Three of these drive an underwater vehicle at 6 knots, turning at 720 rpm with 280 N of thrust in all. At the motor's peak of 22 N m the thrust rises to about 440 N, and the propeller also runs astern.

Radii are from the shaft's axis. Each blade sits in a round socket of the hub, 20 mm in diameter, with a flat floor at a radius of 30 mm; the hub tapers aft, and its surface lies at 65 mm at the socket's front edge, 62 mm at its middle and 59 mm at its aft edge. A 5 mm pin, parallel to the shaft, crosses the socket's middle at a radius of 42 mm. The swept diameter may be up to 450 mm. The blade must be non-magnetic, stand in seawater, and be replaceable singly. The year's need is 36.

Six knots at 720 rpm is 3.09 / 12 = 257 mm of travel a turn. A pitch of 280 mm leaves 8% of slip. The blade therefore twists, flatter towards its tip at a radius of 200 mm, and this shape would take long to mill. At 36 a year it is cast in 316 stainless from wax patterns, then painted. Ordinary cast 316 holds some 5 to 20% of ferrite and is drawn by a magnet, which the brief rules out. The blade is therefore ordered in a 316 with more nickel, almost free of ferrite, and with a relative permeability of 1.05 at most, which is measured on the castings. Without ferrite the steel cracks more easily as it sets, so each blade is checked with dye before it is painted.

The root is a round shank of 19.8 mm, which leaves 0.1 mm all round for adhesive. A 5 mm hole is reamed across it at a radius of 42 mm. The pin through it sets the pitch, but it also fits with the blade half a turn round. Before bonding, check that the blade's thicker edge points forward.

The shank runs out to a radius of 66 mm, just past the socket's front edge at 65 mm, and is turned to its 19.8 mm after casting. A blade that widened from a full 20 mm at 64 mm would jam at that edge about 1 mm off the floor, and the pin couldn't pass.

Outside the hub the section changes from round to a cambered drop. It is widest, 48 mm, at a radius of 120 mm, and thins to 2.6 mm at the tip. At peak one blade carries about 156 N, thrust and drag together, some 74 mm outside the root. That gives 12 N m and about 15 MPa in the 20 mm section, far below what cast 316 bears.

The part in build123d (millimetres):

```python
"""Blade."""

import math
from typing import NamedTuple
from build123d import *

CROSS_PIN = 5
BLADE_PITCH = 280
BLADE_SHANK = 20
BLADE_FOOT = 30
BLADE_PIN_R = 42
BLADE_ROWS = ((66, 20, 20), (74, 27, 16), (92, 42, 11), (120, 48, 7.5), (155, 44, 5.5), (185, 32, 4), (200, 14, 2.6))  # radius, chord, thickness; the shank ends at the first, outside its socket
UP = (Align.CENTER, Align.CENTER, Align.MIN)


def sin(a):
    return math.sin(math.radians(a))


def cos(a):
    return math.cos(math.radians(a))


class Bore(NamedTuple):
    """A hole, from its mouth at `at` down that place's z."""
    at: Location
    d: float
    depth: float
    tap: float = 0
    thread: float = 0
    sink: float = 0
    reamed: bool = False
    flat: bool = False


def drilled(places, d, depth, **kind):
    return [Bore(p, d, depth, **kind) for p in places]


def cutter(d, depth, tap, thread, sink):
    mouth = [(sink / 2 + 1, 1), (d / 2, (d - sink) / 2)] if sink else [(tap / 2, 1), (tap / 2, -thread), (d / 2, -thread)] if tap else [(d / 2, 3)]
    with BuildPart() as tool:
        revolve(Plane.XZ * outline((0, mouth[0][1]), *mouth, (d / 2, -depth), (0, -depth)), Axis.Z)
    return tool.part


def drill(holes):
    """Cuts the holes in the piece that is being built."""
    add([h.at * cutter(*h[1:6]) for h in holes], mode=Mode.SUBTRACT)


def outline(*corners):
    """A polygon; a corner's third number rounds it."""
    points = [c[:2] for c in corners]
    if sum(a[0] * b[1] - b[0] * a[1] for a, b in zip(points, points[1:] + points[:1])) < 0:
        points.reverse()
    with BuildSketch() as sketch:
        Polygon(*points, align=None)
        for x, y, *radius in corners:
            if radius:
                fillet(sketch.vertices().sort_by_distance((x, y, 0))[0], radius[0])
    return sketch.sketch


def blade_section(r, chord, thickness):
    """Round at the shank, a cambered drop further out, set at the helix angle of its radius."""
    foil = 1 - thickness / chord
    points = [(thickness / 2 * sin(t) * (1 + 0.35 * foil * cos(t)) - 0.03 * foil * chord * sin(t) ** 2, -chord / 2 * cos(t)) for t in range(0, 360, 30)]
    helix = math.degrees(math.atan(BLADE_PITCH / (2 * math.pi * r)))
    return Pos(0, 0, r) * Rot(0, 0, -helix) * Face(Wire([Edge.make_spline(points, periodic=True, parameters=list(range(13)))]))


BLADE_HOLES = drilled([Pos(BLADE_SHANK / 2, 0, BLADE_PIN_R) * Rot(0, 90, 0)], CROSS_PIN, BLADE_SHANK + 1, reamed=True)


def blade_blank():
    with BuildPart() as blade:
        loft([blade_section(*row) for row in BLADE_ROWS])
        with Locations((0, 0, BLADE_FOOT)):
            Cylinder(BLADE_SHANK / 2 - 0.1, BLADE_ROWS[0][0] - BLADE_FOOT, align=UP)
    return blade.part


with BuildPart() as blade:
    add(blade_blank())
    drill(BLADE_HOLES)

result = blade.part
```
